Ten times in one mechanism, an upright plate or circuit board has to be held square on a horizontal plate. In an eleventh place a glued rubber stop pad, 10 mm across and centred 10 mm up, needs an upright face. One common part should serve all these places, which makes 55 a year.

- Datum: the corner where the upright's face meets the horizontal plate's top.
- Horizontal plate: an M3 thread 9 mm from the upright's face, reached from above.
- Upright: a hole for an M3 screw 11.5 mm above the horizontal plate. The screw comes from the upright's far side and reaches 3 mm past its face.
- Worst load: 45 N pulling the upright away at its screw, when a drive stalls against a stop.
- Boards stand as close as 18 mm face to face, and the part must fit between them.
- Dry, indoors.

Stock angle of 15 x 15 x 3 mm already has the square corner, so each piece is a 16 mm length sawn off, drilled and tapped in a jig. With 55 a year, one jig for one shape is worth having.

The foot has a 3.4 mm clearance hole at 9 mm. The upright leg is tapped M3 at 11.5 mm, so no nut has to be held between two boards. A wall of 3 mm gives six turns of thread, and the screw ends flush with the inner face. The 15 mm foot leaves 3 mm in the 18 mm gap.

At stall, 45 N acts about 10 mm above the middle of the foot. Across the foot's hole the section is 12.6 x 3 mm, so the stress is 450 / 18.9 = 24 MPa, far below what 6063-T6 bears.

The part in CadQuery (millimetres):

```python
"""Bracket."""

import cadquery as cq

CLEARANCE = {2: 2.4, 2.5: 2.9, 3: 3.4, 4: 4.5}
BRACKET_LEG, BRACKET_L, BRACKET_FOOT_HOLE = 15, 16, 9
BRACKET_T, BRACKET_UP_HOLE = 3, 11.5


def angle_section(foot, height, wall):
    """Stock angle, its heel at the origin, seen along x."""
    return (
        cq.Workplane("YZ")
        .polyline([(0, 0), (foot, 0), (foot, wall), (wall, wall), (wall, height), (0, height)])
        .close()
    )


result = (
    angle_section(BRACKET_LEG, BRACKET_LEG, BRACKET_T)
    .extrude(BRACKET_L / 2, both=True)
    .copyWorkplane(cq.Workplane("XY", origin=(0, BRACKET_FOOT_HOLE, BRACKET_T)))
    .hole(CLEARANCE[3], BRACKET_T)
    .copyWorkplane(cq.Workplane("XZ", origin=(0, 0, BRACKET_UP_HOLE)))
    .hole(3, BRACKET_T)
)
```
